- Carries a robot's turning head between its two shoulder plates.
- Datum: the neck axis at the height of the plates' top faces; x across, y to the rear, z up.
- Shoulder plates: x 88.5 to 103.5 on each side, with M5 threads at x ±96, y ±13.
- Neck drive, above: its output ring, 33 in diameter, has its face at z 41.5 and must be centred. It has six M3 threads on a circle of 26, the first at 30° from x, and a hole for a 3 mm dowel at x 13.
- The drive's turning collar, 74 in diameter, begins at z 44. The outer ring of its bearing, 50 in diameter, turns with it and begins at z 43.5.
- Three leads, up to 2 mm thick, come up through the axis.
- A cable 4 mm thick passes behind at y 32. A ferrite on it, 15 in diameter, hangs at x 57 from z -3 to 25.
- Loads: 2.5 kg of head and neck, and 19 N m about the axis at peak.
- 10 a year.

A span of 192 mm between screws with one precise seat in the middle suits a single milled piece. The load is small. The 19 N m puts about 99 N sideways on each foot, which stresses the arm by less than 5 MPa, so 6061 is enough.

The hub is 58 mm in diameter. A recess 1.5 mm deep centres the output ring, and the top stays 1 mm under the turning collar and 0.5 mm under the bearing's outer ring. From below, a 40 mm pocket leaves a 5 mm floor, so that short M3 screws reach the drive, and a 12 mm hole passes the leads.

The arms slope down to the plates and are about 10 mm thick between foot and hub. They are 44 mm wide and set back by 2.5 mm on each side below a crease. The M5 heads sit in counterbores 6 mm above the plates.

CAD program (build123d, mm):

```python
"""Neck bridge. Here z counts from the floor: the top faces of the shoulder plates, z 0 in the brief, lie at 1312."""

from dataclasses import dataclass
from functools import cache
from build123d import *

CLEAR = {2: 2.4, 2.5: 2.9, 3: 3.4, 4: 4.5, 5: 5.5, 6: 6.6, 8: 9}
COUNTERBORE = {2: 4.3, 2.5: 5, 3: 6, 4: 8, 5: 9.5, 6: 11, 8: 15}
DOWEL_TIGHT = -0.02
CHEST_X = 103.5
PLATE_T = 15
PLATE_TOP = 1312
PLATE_X = CHEST_X - PLATE_T  # the inner face of a shoulder plate
BRIDGE_W, BRIDGE_TOP, BRIDGE_RELIEF, HUB_D, HUB_BOTTOM = 44, 1355, 2.5, 58, 1327
NECK_Z = BRIDGE_TOP - 1.5


@dataclass(frozen=True)
class Drive:
    """One size of joint drive, along z from its output face to its rear cover"""
    size: int  # of the strain wave gear
    ratio: int
    od: float
    stack: tuple  # the long screws: circle, count, thread, length
    dowel: tuple  # through the stack: diameter, length
    output: tuple  # circle, count, thread, depth
    flex: tuple  # flexspline screws: circle, count, thread, length
    boss: float  # the flexspline's
    race: float  # outside of the bearing's inner ring
    bearing: float
    cup: float
    spline: float
    brake_d: float
    core: float  # length of the stator's laminations
    turns: float  # height of its end windings
    gap_d: float
    rotor_bore: float
    shaft: float
    tube: float
    board_d: float
    lid: float  # thickness of the rear cover
    motor_nm: float
    gear_nm: tuple  # the gear's highest mean torque, and its repeated peak
    brake_nm: float
    rated: float
    peak: float
    speed: float

    teeth_d = property(lambda s: s.size * 2.54)
    stator_d = property(lambda s: s.od - 10)
    shaft_od = property(lambda s: {20: 27, 15: 21}[s.shaft])  # its bearings, 6704 and 6702
    tube_od = property(lambda s: {10: 15, 8: 12}[s.tube])  # its bearing, 6700 and MR128
    tube_w = property(lambda s: {10: 4, 8: 3.5}[s.tube])
    tube_bore = property(lambda s: {10: 8, 8: 6.5}[s.tube])
    rear_screw = property(lambda s: 2.5 if s.brake_d else 2)
    head_z = property(lambda s: {25: 6.5, 20: 5.5, 17: 6.5, 14: 4.5}[s.size])
    clamp_z = property(lambda s: s.bearing + (2.5 if s.brake_d else 2))
    clamp_top = property(lambda s: s.clamp_z + (2 if s.brake_d else 1.5))
    spline_z = property(lambda s: s.bearing + s.cup)
    motor_z = property(lambda s: s.spline_z + s.spline)
    wave_z = property(lambda s: s.spline_z + 0.5)
    floor_z = property(lambda s: s.motor_z + (7.5 if s.brake_d else 3))
    front_z = property(lambda s: s.motor_z + (4 if s.brake_d else 1.5))
    core_z = property(lambda s: s.floor_z + (BRAKE_T if s.brake_d else 0) + 0.5 + s.turns)
    winding_top = property(lambda s: s.core_z + s.core + s.turns)
    shield_z = property(lambda s: s.winding_top + (0.5 if s.brake_d else 1.5))
    shield_top = property(lambda s: s.shield_z + (3 if s.brake_d else 2.5))
    rear_z = property(lambda s: s.shield_top - 5.2)
    ring_z = property(lambda s: s.shield_top + 0.3)
    board_z = property(lambda s: s.ring_z + 4.4)
    board_top = property(lambda s: s.board_z + BOARD_T)
    lid_z = property(lambda s: s.board_top + HEADROOM)
    top = property(lambda s: s.lid_z + s.lid)
    rim_d = property(lambda s: s.od - 13.5 if s.brake_d else s.od)


PILOT = 1.5
BRAKE_T = 10
BOARD_T = 1.6
KEY_D = 3
HEADROOM = 5.2
SIZE_25 = Drive(25, 100, 85, (75, 12, 4, 35), (3, 24), (50, 12, 5, 11), (30, 12, 4, 10), 40, 60, 13, 10, 7, 60, 13, 4.5, 54, 32, 20, 10, 56, 3, 1.05, (75, 110), 1.5, 67, 110, 240)
SIZE_14 = Drive(14, 100, 50, (45, 6, 2.5, 20), (2.5, 16), (26, 6, 3, 6.5), (17, 8, 2.5, 8), 23, 33, 8.5, 6.5, 4.5, 0, 8, 2.5, 27, 17, 15, 8, 46, 0, 0.1, (7.7, 19), 0, 7, 19, 360)
CUT = Mode.SUBTRACT
X, Y, Z = Vector(1, 0, 0), Vector(0, 1, 0), Vector(0, 0, 1)
FRONT = Plane((0, 0, 0), x_dir=X, z_dir=-Y)  # sketches in x and z


def spot(at, out, x=None):
    """A place on a face: its z points out of the material."""
    out = Vector(out).normalized()
    return Plane(at, x_dir=x or (Y if abs(out.X) > 0.9 else X - out * out.X), z_dir=out).location


def circle_of(pcd, count, z, way=1, start=None):
    """Places on a bolt circle, heads towards way x z; the first lies half a pitch off the x axis."""
    first = 180 / count if start is None else start
    return [spot((*polar(pcd / 2, first + k * 360 / count), z), Z * way) for k in range(count)]


def on(frame, places):
    return [frame * p for p in places]


def outline(plane, *corners):
    """A polygon; a third number rounds that corner, or chamfers it if negative."""
    with BuildSketch(plane) as sketch:
        Polygon(*[c[:2] for c in corners], align=None)
        for u, v, size in (c for c in corners if len(c) > 2):
            corner = sketch.vertices().sort_by_distance((u, v, 0))[0]
            fillet(corner, size) if size > 0 else chamfer(corner, -size)
    return sketch.sketch


def level(z):
    return Plane.XY.offset(z)


def across(y):
    """The plane of x and z at y; it extrudes towards -y."""
    return FRONT.offset(-y)


@cache
def bit(*steps):
    """The room that a drilled hole takes, as (diameter, depth) from its mouth down."""
    points = [(0, 0, -steps[0][1]), *((d / 2, 0, -depth) for d, depth in steps), (0, 0, -steps[-1][1])]
    return Solid.revolve(Face(Wire.make_polygon([p for p, q in zip(points, points[1:] + points[:1]) if p != q])), 360, Axis.Z)


def plain(d, depth):
    return bit((d, 0), (d, depth))


def bored(d, depth, above):
    """For a cap screw: the place is under its head."""
    return bit((COUNTERBORE[d], -above), (COUNTERBORE[d], 0), (CLEAR[d], 0), (CLEAR[d], depth))


def holes(tool, places):
    with Locations(*places):
        add(tool, mode=CUT)


def output_key(s):
    """On the output face, looking at the drive; between two screws, or inside their circle where the heads leave no room."""
    return [Pos(14 if s is SIZE_25 else s.output[0] / 2, 0, 0)]


def output_screws(s, z):
    return circle_of(s.output[0], s.output[1], z, -1)


def key_hole(s, frame, depth):
    """In the piece that is screwed to a drive's output ring."""
    holes(plain(KEY_D + DOWEL_TIGHT, depth), on(frame, output_key(s)))


def mirror_points(points):
    return [(-p[0], *p[1:]) for p in points]


BRIDGE_SCREWS = [(CHEST_X - PLATE_T / 2, y) for y in (-13, 13)]
BRIDGE_SEAT = 6  # of the screws' heads, above the shoulder plates

s, w = SIZE_14, BRIDGE_W / 2
half = [(CHEST_X, PLATE_TOP), (CHEST_X - 1, PLATE_TOP + 5), (82, 1331, 40), (56, 1340, 9), (47, BRIDGE_TOP, 2)]
under = [(PLATE_X, PLATE_TOP), (68, HUB_BOTTOM, 30)]
relief = [(HUB_D / 2 + 2, PLATE_TOP - 5), (HUB_D / 2 + 2, 1337, 8.5), (76, 1329, 30), (PLATE_X + 4, PLATE_TOP + 1, 8.5), (PLATE_X + 4, PLATE_TOP - 5)]
with BuildPart() as bridge:
    extrude(outline(FRONT, *half, *mirror_points(half[::-1]), *mirror_points(under), *under[::-1]), HUB_D / 2 + 1, both=True)
    with BuildSketch(level(PLATE_TOP)) as plan:
        Rectangle(2 * CHEST_X + 2, 2 * w)
        Circle(HUB_D / 2)
        fillet(plan.vertices().filter_by(lambda v: abs(v.X) < HUB_D / 2 and abs(abs(v.Y) - w) < 0.01), 9)
    extrude(amount=60, mode=Mode.INTERSECT)
    for way in (1, -1):  # the arms are set back below a crease
        for corners in (relief, mirror_points(relief)):
            extrude(outline(across(way * w), *corners), way * BRIDGE_RELIEF, mode=CUT)
    holes(bit((s.race + 0.6, 0), (s.race, 0.3), (s.race, PILOT), (12, PILOT), (12, 10)), [Pos(0, 0, BRIDGE_TOP)])
    holes(plain(40, NECK_Z - 5 - HUB_BOTTOM), [spot((0, 0, HUB_BOTTOM), -Z)])
    holes(plain(CLEAR[3], 6), output_screws(s, NECK_Z - 5))
    key_hole(s, Pos(0, 0, NECK_Z), 6)
    holes(bored(5, BRIDGE_SEAT + 1, 20), [Pos(x, y, PLATE_TOP + BRIDGE_SEAT) for x, y in BRIDGE_SCREWS + mirror_points(BRIDGE_SCREWS)])

result = bridge.part
```
